- Sits between piston rod and piston in a 28 mm pneumatic cylinder. It keeps a ring magnet on the piston and carries a rubber end-stop bumper.
- Datum: the rod's shoulder, looking up toward the piston.
- Rod: shoulder flat out to 7.17 mm diameter; a 5.97 mm spigot rises from it, with a 0.2 mm round at its root.
- Piston: clamped down on this part by a screw, with about 2,100 N. Its lower face is 19.8 mm across and lies 2.2 mm above datum.
- Magnet: 27 x 20 x 3 mm, round that face; it must not fall out and must still work switches outside the cylinder.
- Bumper: 15 x 12 x 2 mm, stretched on from below, its top 1 mm above datum.
- 600 a year, in seal grease.

The clamp force passes through a narrow ring on the rod's shoulder, so strength decides the alloy. Between the washer's chamfered bore and the shoulder's edge lie 6.2 mm²; 2,100 N gives 341 MPa, which 7075-T6, with a yield point of about 500 MPa, bears. Aluminium also leaves the magnet's field alone.

The washer is turned and faced to its thickness. A hub, 12.2 mm in diameter and 1 mm high, stretches the 12 mm bumper, whose other half stands out below to meet the cylinder's floor first. Above it a flange 25 mm across and 1.2 mm thick reaches 2.5 mm under the magnet all round.

The bore is 6.1 mm with a 0.25 mm chamfer toward the shoulder. Nothing centres the washer in its play of 0.065 mm round the spigot: pushed against the spigot, it has only the chamfer on that side to clear the 0.2 mm round at the root. A chamfer of 0.15 mm would clear the round with the washer centred, but against the spigot its edge would ride about 0.006 mm up it; 0.25 mm stays 0.05 mm clear. With a sharp edge the washer would sit on that round instead of the flat, and the joint would settle and loosen.

The part in build123d (millimetres):

```python
"""Magnet washer. Sits on the rod's shoulder, keeps the magnet on the piston and carries the bumper."""

from build123d import *

LEAD = 0.3  # chamfers of the hub and the flange
WASHER_D, WASHER_BORE, WASHER_T, WASHER_HUB = 25, 6.1, 1.2, 1
WASHER_LEAD = 0.25  # the bore's chamfer clears the round at the spigot's root, even with the washer against the spigot
BUMPER_BORE = 12


def turned(profile):
    """The solid that a half section (radius, z) sweeps about Z."""
    with BuildPart() as part:
        with BuildSketch(Plane.XZ) as section:
            with BuildLine():
                Polyline(*profile, close=True)
            make_face()
        revolve(section.sketch, Axis.Z)
    return part.part


def washer_profile():
    """Outside of the magnet washer, from the bumper's hub up."""
    hub, r = BUMPER_BORE / 2 + 0.1, WASHER_D / 2
    return [(hub - LEAD, 0), (hub, LEAD), (hub, WASHER_HUB), (r - LEAD, WASHER_HUB), (r, WASHER_HUB + LEAD), (r, WASHER_HUB + WASHER_T)]


with BuildPart() as washer:
    add(turned([(0, 0), *washer_profile(), (0, WASHER_HUB + WASHER_T)]))
    Hole(WASHER_BORE / 2)
    chamfer(washer.edges(Select.LAST).sort_by(Axis.Z)[0], WASHER_LEAD)

result = washer.part
```
